A hand-raised tube lifter slides on two upright rods between flanges 169 mm apart, and this is the rod that also holds it at the top and marks the bottom. Heights are from the lower flange: the lifter is 50 tall, travels 119, and carries a sprung 4 mm ball 11 above its lower end that presses on the rod; an M3 screw comes through each flange into the rod's end. The user pushes with up to 15 N at 53 in front of the rods, which the lifter's 48 mm of guide turns into about 8 N sideways on each rod, while lifter and tube weigh under 2 N. Saline may splash it, and 500 are wanted a year.

Splashes and a sliding fit call for a smooth bar that does not rust. The rod is of 316L stainless, turned and passivated. The sulphur that makes 303 easier to turn also lets drying saline pit it, and pits would wear the lifter's bores. 316L is slower to turn and tap, which matters little at 500 a year. The other rod is splashed as well, so its designer is asked for the same bar. At 8 mm diameter, 8 N in the middle of 169 mm bends it by about 0.02 mm, so the lifter's fit is not disturbed.

Two ring grooves stand at 11 and 130, where the ball is at each end of the travel. They have the ball's own 2 mm radius and are 0.5 deep. The ball drops in far enough to hold the lifter's weight, yet rides out under a push, and a 7 mm core is left. A groove all round means the rod can be fitted at any angle.

Each end has an M3 thread 7.5 deep, and a 0.5 chamfer that leads the rod into the lifter.

The model, in CadQuery:

```python
"""Lifter rod, of 316L stainless steel."""

import cadquery as cq

LIFT_H = 50
LIFT_TRAVEL = 119
NOSE_H = 22
ROD_D = 8
ROD_L = LIFT_H + LIFT_TRAVEL
DETENT_D = 4
DETENT_DROP = 0.5
DETENT_Z = NOSE_H / 2

# M3 tapped holes in both ends
THREAD_D = 3
THREAD_DEPTH = 7.5
PITCH = 0.5
CORE_D = THREAD_D - PITCH


def tapped():
    """A tapped hole's cutter, pointing down from the origin."""
    r, end = CORE_D / 2, -THREAD_DEPTH - 3 * PITCH
    return (
        cq.Workplane("XZ")
        .polyline([
            (0, 0),
            (THREAD_D / 2, 0),
            (THREAD_D / 2, -THREAD_DEPTH),
            (r, -THREAD_DEPTH),
            (r, end),
            (0, end - 0.6 * r),
        ])
        .close()
        .revolve(360, (0, 0), (0, 1))
    )


def make_plain_rod():
    hole = tapped()
    return (
        cq.Workplane("XY")
        .circle(ROD_D / 2)
        .extrude(ROD_L)
        .faces("<Z or >Z")
        .edges()
        .chamfer(0.5)
        .cut(hole.translate((0, 0, ROD_L)))
        .cut(hole.rotate((0, 0, 0), (1, 0, 0), 180))
    )


detent_r = (ROD_D + DETENT_D) / 2 - DETENT_DROP
detents = (
    cq.Workplane("XZ")
    .pushPoints([(detent_r, DETENT_Z), (detent_r, DETENT_Z + LIFT_TRAVEL)])
    .circle(DETENT_D / 2)
    .revolve(360, (0, 0), (0, 1))
)

result = make_plain_rod().cut(detents)
```
